- Job: hold the fixed axle of a driven robot wheel up in the groove of its suspension block.
- Datum: the axle's axis, at the middle of the clamped length.
- Axle: 16 mm across, with two level flats 13 mm apart. The lower flat lies 6.5 mm below the axis and is 9.3 mm wide.
- Block: its underside lies 6.2 mm below the axis and is 38.1 mm long along the axle. It has four M6 threads, ±10 mm along the axle and ±16 mm across it.
- Loads: 12 N m peak motor torque about the axle; 150 N wheel load, 47 mm outboard of the datum.
- Room: at full droop a fixed strap comes within 24.2 mm below the axis. Rubber buffers start 34 mm to each side across the axle.
- Environment: indoors, damp with disinfectant mist.
- Number: 1,000 a year.

The torque decides. Across a flat 9.3 mm wide, 12 N m pushes with 12 / 0.0093 = 1.3 kN, and the cap must not let the axle rock.

A flat plate does it: mild steel, 9.53 mm thick, laser-cut to 38.1 x 50 mm with four 6.6 mm holes, then zinc plated against the damp. It needs no machined groove. The axle's flat stands 0.3 mm proud of the block, so the cap bears on the flat and the screws clamp it.

At 4 kN a screw the clamp force is 16 kN. The plate bends over the 11.3 mm from screw to flat: 8,000 N × 11.3 mm / 577 mm³ = 157 MPa, under the 235 of the steel.

Thickness is limited from below. Between flat and strap there are 17.7 mm at full droop; the plate and 6 mm screw heads take 15.5 and leave 2.2. The 50 mm length ends 9 mm short of the buffers.

CAD program (CadQuery, mm):

```python
"""Axle cap. x runs along the axle and z up; z = 0 is the cap's underside, 16.03 mm below the axle's axis."""

import cadquery as cq

CLEAR = {3: 3.4, 4: 4.5, 5: 5.5, 6: 6.6}  # ISO 273 medium


def mirrored(*points):
    """Each point and its twin across x = 0."""
    return [(side * x, y) for x, y in points for side in (-1, 1)]


def corners(x, y, about=(0, 0)):
    return [(about[0] + a, about[1] + b) for a, b in mirrored((x, -y), (x, y))]


BLOCK_W = 38.1
CAP_L = 50
CAP_T = 9.53
CAP_HOLES = corners(10, 16)

cap = (
    cq.Workplane("XY")
    .rect(BLOCK_W, CAP_L)
    .extrude(CAP_T)
    .edges("|Z")
    .fillet(4)
    .faces(">Z")
    .workplane(origin=(0, 0, CAP_T))
    .pushPoints(CAP_HOLES)
    .hole(CLEAR[6])
)

result = cap
```
